Design the lower half of a 112 g folding quadcopter's body, 200,000 a year, for dry use and 1 m/s landings. From the floor under the middle, nose toward −y: arms with 5.6 mm bores turn at x ±22, y −47 and 27, their root undersides at z 33.5 and 14.5, and the front pair swings from 23° ahead of the cross line to 82° behind it, the rear pair from 36° behind it to 84° ahead of it. The 28.2 mm wide battery enters at the tail, y 54, underside at z 5.5, and stops at y −19, where it takes the blades of a 9 × 4 mm plug centred at y −22.7; a circuit board lies at z 22.4, with screws at x ±9.4, y −23.5 and ears out to x ±16.2 at y 46.5; the camera frame closes the front at y −56, with screws at x ±13.5, y −53.2 and x ±13.2, y −60.5; a 24 mm square hatch centres on y −41, with its cover's screws at x ±14; the upper half meets it at z 33 forward and 21.4 aft.

Four hinges, a sliding battery and a board all need fixed places, so I mould them into one ABS tub with walls of 1.0 to 1.1 mm.

The hinge posts are 5.4 mm across and hollow. Screws enter them from below through wells, so the top stays free of heads. Each post stands on a land with two 0.25 mm teeth that hold its arm open or folded. The edges of the rear pockets are the rear arms' stops.

Two rails carry the battery at z 5.5. Its side guides leave 0.25 mm at the mouth and 0.1 mm at the front, so it enters easily and meets the plug in line. A walled holder backs the plug against the push of insertion.

Slanted walls at the tail steer the battery in and also carry the board's ears. Two hollow feet under the tail reach the floor. Twelve slots air the belly.

The model, in FreeCAD:

```python
"""Lower shell."""

import math
import FreeCAD as App
import Part
from FreeCAD import Vector

SIDES = (1, -1)
DRAFT = 1
RIB_DRAFT = 0.6
WALL = 1.0
RIB = 1.0
PEG_PLAY = 0.2
LEAD_IN = 0.3
SMALL_PILOT = 1.1
SMALL_CLEAR = 1.6
LARGE_CLEAR = 1.9
LARGE_HEAD = 3.5
BOSS_D = 3.2
PILOT_DEPTH = 3.7
HINGE_X = 22
ARMS = {"front": dict(y=-47, top=40, angle=-23, fold=105), "rear": dict(y=27, top=21, angle=36, fold=-120)}
FRONT, REAR = ARMS["front"], ARMS["rear"]
SEAM_Y = -64  # front edge, where the nose piece begins
TAIL_Y = 54
PARTING_FRONT_Z, PARTING_REAR_Z = 33, 21.4
PARTING_RAMP_Y = (-12, 5)
SHOULDER = [(15, 15.5), (27.2, 22.8, 2), (27.2, 27.5, 6), (25.4, 34, 2), (15, 38.4)]  # plan of the upper half's cover over the rear hinge; the ear under the hinge follows it
THIN_BOARD_T = 0.8
NOSE_SCREW = (13.2, -60.5)
BELLY_Z, TUB_WALL = 4, 1.1
TUB = [(15.6, BELLY_Z, 2), (18, 7, 2), (18.5, 36)]  # right half of its section
TUB_FRONT_Y = -56
SHELF_Z = 29.4  # underside of the tray that carries the front hinges
SHELF = [(27.5, -68), (28, -56, 20), (27.2, -46, 20), (26.5, -39.8, 3), (15, -35.8)]
SHELF_INSET = 1.6
EAR_ROOM = [(18.5, 31.8, 0.5), (22.2, 34.4, 0.5), (18.5, 36.2, 0.5)]
FOOT = (11, 46)
FOOT_D = 4.2
HATCH_W, HATCH_Y, HATCH_L = 24, -41, 24
HATCH_SCREW_X = 14
BELLY_VENT_Y, BELLY_VENT = range(-8, 37, 4), (12, 1.4)
POST_D = 5.4
SLEEVE_D = 7.9
ROOT_D = 10
POST_TOP = -2  # from the arm's top
ROOT_GAP = 0.25
DETENT_LIFT, DETENT_W, DETENT_RAMP = 0.25, 0.9, 30
STOP_GAP = 0.03
ROOT_HALF_W = 4.85
ARM_H = 11
ROOT_H = 6.5
BRACKET_SCREW = (13.5, -53.2)
PACK_W, PACK_Y, PACK_Z, PACK_SPLIT = 28.2, (-19, 60), (5.5, 18.5), 14.2
PACK_RAMP = 30
PACK_PLAY = 0.2
CHARGER_Z = 10
CONTACT_PITCH = 4
POWER_PLUG_W, POWER_PLUG_L, POWER_PLUG_Z = 9, 4, (10.5, 15)
RAIL_X = 8
RAIL_Y = (-17, 53)
GUIDE_Y, GUIDE_TOP, GUIDE_PLAY = (-17, 45), 8, (0.1, 0.25)  # the side guides close in toward the plug
BOARD_Z = 22.4
BOARD_SCREW = (9.4, -23.5)
HOLDER_WALL = 1.4
POWER_PAD_Y = PACK_Y[0] - PACK_PLAY - HOLDER_WALL - POWER_PLUG_L / 2 - 0.1


def tan(degrees):
    return math.tan(math.radians(degrees))


def polar(length, degrees, start=(0, 0)):
    return start[0] + length * math.cos(math.radians(degrees)), start[1] + length * math.sin(math.radians(degrees))


def spot(u, v, w, axis):
    """The point u, v across an axis and w along it."""
    return Vector(*{"x": (w, u, v), "y": (u, w, v), "z": (u, v, w)}[axis])


def both_sides(half):
    """A whole outline from its right half."""
    return [*half, *((-c[0], *c[1:]) for c in reversed(half) if c[0])]


def on_side(corners, side):
    return [(side * c[0], *c[1:]) for c in corners]


def oblong(u0, u1, v0, v1, radius=0):
    return [(u0, v0, radius), (u1, v0, radius), (u1, v1, radius), (u0, v1, radius)]


def centred(u, v, width, height, radius=0):
    return oblong(u - width / 2, u + width / 2, v - height / 2, v + height / 2, radius)


def inset(corners, by):
    """The outline moved inward; rounded corners keep their centres."""
    points = [Vector(c[0], c[1], 0) for c in corners]
    turn = math.copysign(1, sum(a.cross(b).z for a, b in zip(points, points[1:] + points[:1])))
    moved = []
    for k, corner in enumerate(corners):
        a, b = (points[k] - points[k - 1]).normalize(), (points[(k + 1) % len(points)] - points[k]).normalize()
        point = points[k] + Vector(-a.y - b.y, a.x + b.x, 0) * (turn * by / (1 + a.dot(b)))
        radius = corner[2] if len(corner) > 2 else 0
        moved.append((point.x, point.y, max(radius - math.copysign(1, a.cross(b).z * turn) * by, 0.2) if radius else 0))
    return moved


def contour(corners, w, axis="z"):
    """A closed wire of lines and arcs through corners (u, v, radius), at w along the axis."""
    points, count = [Vector(c[0], c[1], 0) for c in corners], len(corners)
    legs = [((points[k - 1] - p).normalize(), (points[(k + 1) % count] - p).normalize()) for k, p in enumerate(points)]
    halves = [a.getAngle(b) / 2 for a, b in legs]
    reach = [c[2] / math.tan(h) if len(c) > 2 else 0 for c, h in zip(corners, halves)]
    room = [min(1, 0.98 * (points[k] - points[k - 1]).Length / max(reach[k] + reach[k - 1], 1e-9)) for k in range(count)]
    bends = []
    for k, (p, (a, b), half) in enumerate(zip(points, legs, halves)):
        t = reach[k] * min(room[k], room[(k + 1) % count])
        bend = (p + a * t, p + (a + b).normalize() * (t * (1 - math.sin(half)) / math.cos(half)), p + b * t) if t else (p,)
        bends.append([spot(q.x, q.y, w, axis) for q in bend])
    edges = []
    for bend, following in zip(bends, bends[1:] + bends[:1]):
        if len(bend) == 3:
            edges.append(Part.Arc(*bend).toShape())
        edges.append(Part.LineSegment(bend[-1], following[0]).toShape())
    return Part.Wire(edges)


def prism(corners, start, end, draft=0, axis="z"):
    """An outline drawn from start to end along an axis; it narrows by the draft on the way, or widens if that is negative."""
    outline, length = contour(corners, start, axis), abs(end - start)
    if draft:
        return Part.makeLoft([outline, contour(inset(corners, length * tan(draft)), end, axis)], True, True)
    return Part.Face(outline).extrude(spot(0, 0, end - start, axis))


def peg(x, y, d, start, end, draft=0):
    """A round pin or hole of diameter d at its start."""
    base, direction, length = Vector(x, y, start), Vector(0, 0, math.copysign(1, end - start)), abs(end - start)
    if draft:
        return Part.makeCone(d / 2, d / 2 - length * tan(draft), length, base, direction)
    return Part.makeCylinder(d / 2, length, base, direction)


def turned(profile):
    """A body of revolution about z from corners (radius, z, rounding)."""
    return Part.Face(contour(profile, 0, "y")).revolve(Vector(0, 0, 0), Vector(0, 0, 1), 360)


def across(corners, half=40):
    """A side outline (y, z) drawn right across the body."""
    return prism(corners, -half, half, axis="x")


def parting(start=-100, end=100):
    """The seam between upper and lower shell, as y and z."""
    return [(start, PARTING_FRONT_Z), (PARTING_RAMP_Y[0], PARTING_FRONT_Z), (PARTING_RAMP_Y[1], PARTING_REAR_Z), (end, PARTING_REAR_Z)]


def lower_bounds():
    lean = tan(RIB_DRAFT)
    return across([*parting(SEAM_Y, TAIL_Y), (TAIL_Y - PARTING_REAR_Z * lean, 0), (TUB_FRONT_Y + SHELF_Z * lean, 0), (TUB_FRONT_Y, SHELF_Z), (SEAM_Y + 0.04, SHELF_Z)])


def tub(wall=0, front=TUB_FRONT_Y - 1):
    return prism(inset(both_sides(TUB), wall), front, TAIL_Y + 2, axis="y")


def shelf(wall=0):
    """The tray that widens the tub at the front and carries the front hinges."""
    levels = [(SHELF_INSET, SHELF_Z + wall), (0.02, PARTING_FRONT_Z - 0.9 + wall / 2), (-0.02, PARTING_FRONT_Z + 1)]
    return Part.makeLoft([contour(inset(both_sides(SHELF), wall + less), z) for less, z in levels], True, True)


def arm_flank(arm, folded, along):
    """A point beside the right arm's root, on the flank that meets the stop, this far from the hinge."""
    angle = arm["angle"] + arm["fold"] * folded
    outward = angle + math.copysign(90, arm["fold"]) * (1 if folded else -1)
    return polar(along, angle, polar(ROOT_HALF_W - (ARM_H - ROOT_H) * tan(DRAFT) + STOP_GAP, outward, (HINGE_X, arm["y"])))


def fold_stop_y(arm, x):
    """Where a wall at x must end so that the folded arm lies against it."""
    (x0, y0), (x1, y1) = arm_flank(arm, True, 0), arm_flank(arm, True, 10)
    return y0 + (y1 - y0) * (x - x0) / (x1 - x0)


def rear_pocket(side):
    """What the rear arm sweeps out of the lower shell; its two edges are the stops."""
    floor, stop = REAR["top"] - ROOT_H - ROOT_GAP, fold_stop_y(REAR, TUB[1][0] + 0.2)
    heel = arm_flank(REAR, False, -1.2)
    plan = [(15, stop), (36, stop), arm_flank(REAR, False, 16), heel, (15, heel[1] + 0.8)]
    sweep = prism(on_side(plan, side), floor, PARTING_REAR_Z + 1, -RIB_DRAFT)
    return sweep.fuse(peg(side * HINGE_X, REAR["y"], ROOT_D + 0.6, floor, PARTING_REAR_Z + 1, -RIB_DRAFT))


def detent_tooth(height=DETENT_LIFT):
    """A ridge with ramped flanks that runs across a hinge along x, standing on z = 0."""
    half = [(DETENT_W / 2 + (DETENT_LIFT - z) / tan(DETENT_RAMP), z) for z in (-0.1, height)]
    return prism(both_sides(half), -SLEEVE_D, SLEEVE_D, axis="x")


def detent_teeth(arm, side):
    """The two teeth on a hinge's land, which point the way the arm does when it is half folded."""
    teeth = detent_tooth().common(peg(0, 0, SLEEVE_D - 0.1, -1, 1))
    turn = App.Rotation(Vector(0, 0, 1), side * (arm["angle"] + arm["fold"] / 2))
    teeth.Placement = App.Placement(Vector(side * HINGE_X, arm["y"], arm["top"] - ROOT_H), turn)
    return teeth


def hinge_wells():
    """Counterbores from below for the four hinge screws."""
    wells = []
    for side in SIDES:
        for arm in ARMS.values():
            seat = arm["top"] + POST_TOP - WALL
            wells.append(peg(side * HINGE_X, arm["y"], LARGE_HEAD - 0.1, seat, seat - 10, -RIB_DRAFT))
    return wells


def foot_room(side):
    return peg(side * FOOT[0], FOOT[1], FOOT_D - 2 * WALL, WALL, BELLY_Z + TUB_WALL + 0.1, -4)


def ear_room(side, wall=0):
    """Cores out the corner behind a rear arm's stop, and takes the upper shell's peg."""
    return prism(inset(on_side(EAR_ROOM, side), -wall), PARTING_REAR_Z + 0.1, REAR["top"] - ROOT_H - 0.4 - wall, DRAFT)


def mouth_ramp(side, outer):
    """The slanted wall that steers the pack between its guides and carries the flight board's ear."""
    x, y, thick = PACK_W / 2 + PACK_PLAY + 0.1, GUIDE_Y[1] + 0.5, RIB / math.cos(math.radians(PACK_RAMP))
    end = y + (outer - x) / tan(PACK_RAMP)
    return on_side([(x, y - 0.6), (x + thick - 0.35, y - 0.6), (outer + thick, end), (outer, end), (x, y)], side)


floor, inner_wall = BELLY_Z + TUB_WALL, TUB[1][0] - WALL
front, back = ((PACK_W / 2 - (PACK_SPLIT - GUIDE_TOP) * tan(DRAFT) + play, y) for play, y in zip(GUIDE_PLAY, GUIDE_Y))
rail = [(RAIL_Y[0], floor - 0.3), (RAIL_Y[0] + 0.1, PACK_Z[0]), (RAIL_Y[1] - (PACK_Z[0] - floor + 0.3) / tan(PACK_RAMP), PACK_Z[0]), (RAIL_Y[1], floor - 0.3)]

shell = tub().fuse(shelf())
shell = shell.cut([tub(TUB_WALL, TUB_FRONT_Y - 0.05), shelf(WALL)])
for side in SIDES:  # ears under the rear hinges
    ear = on_side([(inner_wall + 0.5, 17), *SHOULDER[1:4], (inner_wall + 0.5, 37.8)], side)
    shell = shell.fuse(prism(ear, PARTING_REAR_Z, REAR["top"] - ROOT_H - 1.6, DRAFT))
shell = shell.common(lower_bounds())
shell = shell.cut([rear_pocket(side) for side in SIDES])

for side in SIDES:  # inside
    for arm in ARMS.values():
        top, land = arm["top"] + POST_TOP, arm["top"] - ROOT_H
        shell = shell.fuse(peg(side * HINGE_X, arm["y"], SLEEVE_D, land, SHELF_Z + 0.5 if arm is FRONT else land - 2 * ROOT_GAP, -DRAFT))
        post = turned([(0, top), (POST_D / 2 - 0.3, top), (POST_D / 2 - 0.02, top - 0.3), (POST_D / 2 + 0.03, land - 0.4), (0, land - 0.4)])
        shell = shell.fuse(post.translated(Vector(side * HINGE_X, arm["y"], 0)))
        shell = shell.fuse(detent_teeth(arm, side))
    shell = shell.fuse(prism(rail, side * (RAIL_X - RIB / 2), side * (RAIL_X + RIB / 2), axis="x"))
    guides = [prism(on_side([front, (front[0] + RIB, front[1]), (back[0] + RIB, back[1]), back], side), GUIDE_TOP, BELLY_Z, -DRAFT)]
    guides.append(prism(mouth_ramp(side, inner_wall + 0.6), PARTING_REAR_Z - 0.1, BELLY_Z, -RIB_DRAFT))
    guides.append(prism(inset(mouth_ramp(side, inner_wall - 1), 0.02), BOARD_Z, PARTING_REAR_Z - 0.2))
    guides.append(peg(side * BOARD_SCREW[0], BOARD_SCREW[1], BOSS_D, BOARD_Z, BELLY_Z, -RIB_DRAFT))
    guides.append(peg(side * HATCH_SCREW_X, HATCH_Y, BOSS_D, BELLY_Z + 4.6, BELLY_Z, -DRAFT))
    shell = shell.fuse([guide.common(tub(WALL / 2)) for guide in guides])
    shell = shell.fuse(peg(side * FOOT[0], FOOT[1], FOOT_D, 0, BELLY_Z + 0.2, -4))
shell = shell.fuse(prism(centred(0, POWER_PAD_Y, POWER_PLUG_W + 2 * HOLDER_WALL, POWER_PLUG_L + 2 * HOLDER_WALL), POWER_PLUG_Z[1] - 1, floor - 0.3, -RIB_DRAFT))

pocket = centred(0, POWER_PAD_Y, POWER_PLUG_W + PEG_PLAY, POWER_PLUG_L + PEG_PLAY)  # the holder that backs the plug, notched for its blades
holes = [prism(inset(pocket, 0.08), floor, POWER_PLUG_Z[1], -RIB_DRAFT), prism(inset(pocket, 0.05), POWER_PLUG_Z[1] - 1.05 - LEAD_IN, POWER_PLUG_Z[1] - 0.9, -45)]
holes.append(prism(centred(0, POWER_PAD_Y + POWER_PLUG_L / 2, CONTACT_PITCH + 1.4, 3.6), CHARGER_Z + THIN_BOARD_T + 0.5, POWER_PLUG_Z[1], -2))
holes.append(prism(centred(0, HATCH_Y, HATCH_W, HATCH_L, 2), BELLY_Z - 1, floor + 0.5))
holes += [prism(centred(0, y, *BELLY_VENT, 0.5), BELLY_Z - 1, floor + 0.5) for y in BELLY_VENT_Y]
for side in SIDES:
    holes += [peg(side * HINGE_X, arm["y"], LARGE_CLEAR, arm["top"], arm["top"] - 5) for arm in ARMS.values()]
    holes.append(peg(side * NOSE_SCREW[0], NOSE_SCREW[1], LARGE_CLEAR, SHELF_Z - 1, SHELF_Z + 2))
    holes.append(peg(side * BOARD_SCREW[0], BOARD_SCREW[1], SMALL_PILOT, BOARD_Z, BOARD_Z - PILOT_DEPTH))
    holes.append(peg(side * HATCH_SCREW_X, HATCH_Y, SMALL_PILOT, BELLY_Z - 1, BELLY_Z + 5))
    holes += [peg(side * BRACKET_SCREW[0], BRACKET_SCREW[1], SMALL_CLEAR, BELLY_Z - 1, floor + 0.2), foot_room(side), ear_room(side)]
shell = shell.cut(holes + hinge_wells())

result = shell.removeSplitter()
Part.show(result)
```
